On a keg coupler, the fingers squeeze a thin metal latch under the lever. It needs a cover that is kind to the fingers and found at a glance in a dark cellar.

Datum: latch pivot; x toward the grip's end, z up.
- Latch: a channel 12 mm wide, underside at z −16.2, lower corners rounded 3 mm, ending at x 59.5.
- Each wall has two windows, 4 mm wide, centred at x 5.5 and 53, lower edges at z −10.7. They are 6.5 and 3.5 mm high.
- Keep below z −4, clear of the lever.
- Squeeze up to 30 N; fingers must not slip forward onto the coupler's body.
- Fits without tools or loose fasteners.
- Beer, water, mild alkaline cleaner.
- 20,000 a year.

I mould the cover in pink acetal: the colour runs right through, and the material is springy enough for snaps and unharmed by beer.

It is a trough with side walls of 1.5 mm that slides up over the channel. Four barbs reach about 0.55 mm into the windows and sit just above their lower edges. The fingers push up, so the load goes through a long rib on the trough's floor straight into the latch, and the barbs carry none of it. They keep the cover from falling off and, as the trough is open at both ends, from sliding forward when the forefinger pushes on the horn.

At the front a horn reaches down to z −32.8 and keeps the forefinger off the body. Solid, it would sink and cool slowly, so it is cored from inside, and a notch thins its tip.

The parting follows the rim. A forked slide from each end frees the barbs, which the main halves of the mould can't release.

The model, in CadQuery:

```python
"""Trigger cover."""

import cadquery as cq

SHEET = 1.2
LATCH_W = 12
FLOOR_Z = -15
LATCH_END = 59.5
WINDOWS, WINDOW_W, SILL_Z = ((5.5, 6.5), (53, 3.5)), 4, -10.7  # x and height of the snap windows
COVER_T, COVER_KNEE, COVER_BASE, HORN_TIP, HORN_W = 1.5, -15, -20.3, -32.8, 7.6
HORN_NOTCH_W, HORN_NOTCH_DEPTH = 5.4, 2.8
COVER_FLOOR, BARB, BARB_Z, RIB_X, RIB_L = -18.5, 0.6, SILL_Z + 0.3, 37, 42
HORN_CORE = [(0.5, 14.5, 5.3, -17.7), (1.9, 8, 4.5, -22.5), (3.6, 5.8, 3.5, -28.7)]  # from x, to x, half width and z
COVER_SIDE = [(61.5, COVER_BASE), (61.5, COVER_FLOOR), (56.5, -4.8, 3.5), (-1.6, -7.9, 5), (-1, -18),
              (3.4, HORN_TIP, 1.3), (5.8, HORN_TIP, 1.3), (10, COVER_BASE, 9)]
COVER_IN = LATCH_W / 2 + 0.05


def outline(*corners):
    """A sketch through corners (u, v) or (u, v, radius)."""
    points = [corner[:2] for corner in corners]
    sketch = cq.Sketch().polygon(points + points[:1])
    for u, v, radius in (corner for corner in corners if len(corner) == 3):
        sketch = sketch.reset().vertices(cq.selectors.NearestToPointSelector((u, v, 0))).fillet(radius)
    return sketch.reset()


def cover_outside():
    out, top = COVER_IN + COVER_T, COVER_IN + COVER_T + 0.2
    section = outline((-HORN_W / 2, HORN_TIP - 1), (HORN_W / 2, HORN_TIP - 1), (out, COVER_KNEE, 12), (top, 0),
                      (-top, 0), (-out, COVER_KNEE, 12))
    side = cq.Workplane("XZ").placeSketch(outline(*COVER_SIDE)).extrude(LATCH_W, both=True)
    return (
        cq.Workplane("YZ").placeSketch(section).extrude(2 * LATCH_END, both=True)
        .intersect(side)
        .edges(cq.selectors.BoxSelector((RIB_X - 5, -COVER_IN - 1, COVER_BASE - 0.1),
                                        (RIB_X + 5, COVER_IN + 1, COVER_BASE + 0.1)))
        .fillet(0.8)
    )


def cover_channel():
    floor, top = COVER_IN - 0.7, COVER_IN + 0.2
    section = outline((-floor, COVER_FLOOR, 0.8), (floor, COVER_FLOOR, 0.8), (COVER_IN, COVER_KNEE), (top, 0),
                      (-top, 0), (-COVER_IN, COVER_KNEE))
    return cq.Workplane("YZ").placeSketch(section).extrude(2 * LATCH_END, both=True)


wall, notch, notch_top = COVER_IN + 0.2, HORN_NOTCH_W / 2, HORN_TIP + HORN_NOTCH_DEPTH

# The finger horn is cored from inside, and its tip is notched
horn_core = cq.Workplane("XY").placeSketch(
    *[outline((x0, -y, 0.6), (x1, -y, 0.6), (x1, y, 0.6), (x0, y, 0.6)).moved(cq.Location(cq.Vector(0, 0, z)))
      for x0, x1, y, z in HORN_CORE]
).loft(ruled=True)
horn_notch = cq.Workplane("YZ").placeSketch(
    outline((-notch, HORN_TIP), (notch, HORN_TIP), (notch - 0.1, notch_top, 0.5), (0.1 - notch, notch_top, 0.5))
).extrude(LATCH_W)

# this rib bears on the latch's floor
rib = cq.Workplane("XY", origin=(RIB_X, 0, COVER_FLOOR)).box(
    RIB_L, 0.6 * COVER_T, FLOOR_Z - SHEET - COVER_FLOOR, centered=(True, True, False))

cover = (
    cover_outside()
    .cut(cover_channel())
    .cut(horn_core)
    .cut(horn_notch)
    .union(rib)
    .edges(cq.selectors.BoxSelector((RIB_X - RIB_L / 2 - 0.1, -COVER_T / 2, COVER_FLOOR - 0.1),
                                    (RIB_X + RIB_L / 2 + 0.1, COVER_T / 2, COVER_FLOOR + 0.1)))
    .fillet(0.4)
)

for x, _ in WINDOWS:
    barb = (
        cq.Workplane("YZ", origin=(x, 0, 0))
        .polyline([(wall, BARB_Z), (wall, BARB_Z + 2.7), (COVER_IN - BARB, BARB_Z + 0.6), (COVER_IN - BARB, BARB_Z)])
        .close()
        .extrude(WINDOW_W / 2 - 0.5, both=True)
    )
    cover = cover.union(barb).union(barb.mirror("XZ"))

result = cover
```
